- Connects a gimbal's roll shaft to the cross tube of the yoke that carries the camera.
- Datum: the roll axis; x sideways, y up, in mm.
- On one face: the motor's rotor, 60 mm across, and inside it the shaft's flange with four M3 threads on a 26 mm circle, at 45° to x. A 13.97 mm shaft spigot comes through.
- On the other face: two clamps for the 16 mm cross tube, at x = ±34, each with M3 bolts at y = ±11.
- A stop post, 6 mm across with an M3 thread, stands at (0, 46) on the rotor's side. The motor can drive it against its stop with 0.75 N·m.
- Yoke and camera hang out forward: about 3 N·m about the x axis at 2 g.
- Volume: 10 a year.

The forward weight tries to twist the plate between the shaft's flange and the two clamps. Each side takes 1.5 N·m over a section about 32 mm high and 2 mm thick: 3 x 1,500 / (32 x 2²) = 35 MPa in shear. I use 7075-T6, whose high yield leaves a wide margin for a hard landing.

The outline follows the loads. It is a 19 mm radius below the shaft, with a rounded corner at each clamp bolt. A finger rises to the stop post, blended in by 10 mm hollow curves so that the stop's push meets no sharp corner. That push is 0.75 / 0.046 = 16 N.

A 14.2 mm centre hole fits over the shaft's spigot, and the screw holes are 3.4 mm. Everything lies in one plane, so the plate is simply cut by laser, then tumbled and anodised.

The model, in CadQuery:

```python
"""Roll plate."""

import math
import cadquery as cq

PLATE = 2
M3_FREE = 3.4
CUP_BORE = 14
SHAFT_PCD = 26
ROLL_STOP = 46
SMALL_CLAMP = (29, 10, 11)
HUB_CLAMP = 34


def polar(r, angle):
    return r * math.cos(math.radians(angle)), r * math.sin(math.radians(angle))


def ring_of(diameter, count, start=0):
    return [polar(diameter / 2, start + 360 * k / count) for k in range(count)]


def corners(x, y=None):
    return [(x, y or x), (-x, y or x), (-x, -(y or x)), (x, -(y or x))]


def belt(*wheels):
    """The outline that runs anticlockwise round circles (x, y, r); a negative r is a hollow corner, 0 a sharp one."""
    runs = []
    for (x0, y0, r0), (x1, y1, r1) in zip(wheels, wheels[1:] + wheels[:1]):
        a = math.atan2(y1 - y0, x1 - x0) - math.acos((r0 - r1) / math.hypot(x1 - x0, y1 - y0))
        runs.append(((x0 + r0 * math.cos(a), y0 + r0 * math.sin(a)), (x1 + r1 * math.cos(a), y1 + r1 * math.sin(a))))
    outline = cq.Workplane("XY").moveTo(*runs[0][0])
    for (_, end), (following, _) in zip(runs, runs[1:] + runs[:1]):
        outline = outline.lineTo(*end)
        if math.dist(following, end) > 1e-6:
            outline = outline.tangentArcPoint(following, relative=False)
    return outline.close()


x, y = HUB_CLAMP, SMALL_CLAMP[2]
plate = (
    belt((x, -y, 4.5), (x, y, 4.5), (20, 28, -10), (0, ROLL_STOP, 5), (-20, 28, -10), (-x, y, 4.5), (-x, -y, 4.5), (0, 0, 19))
    .extrude(PLATE)
    .faces(">Z")
    .workplane(origin=(0, 0, PLATE))
    .hole(CUP_BORE + 0.2)
    .pushPoints(corners(x, y) + ring_of(SHAFT_PCD, 4, 45) + [(0, ROLL_STOP)])
    .hole(M3_FREE)
)

result = plate
```
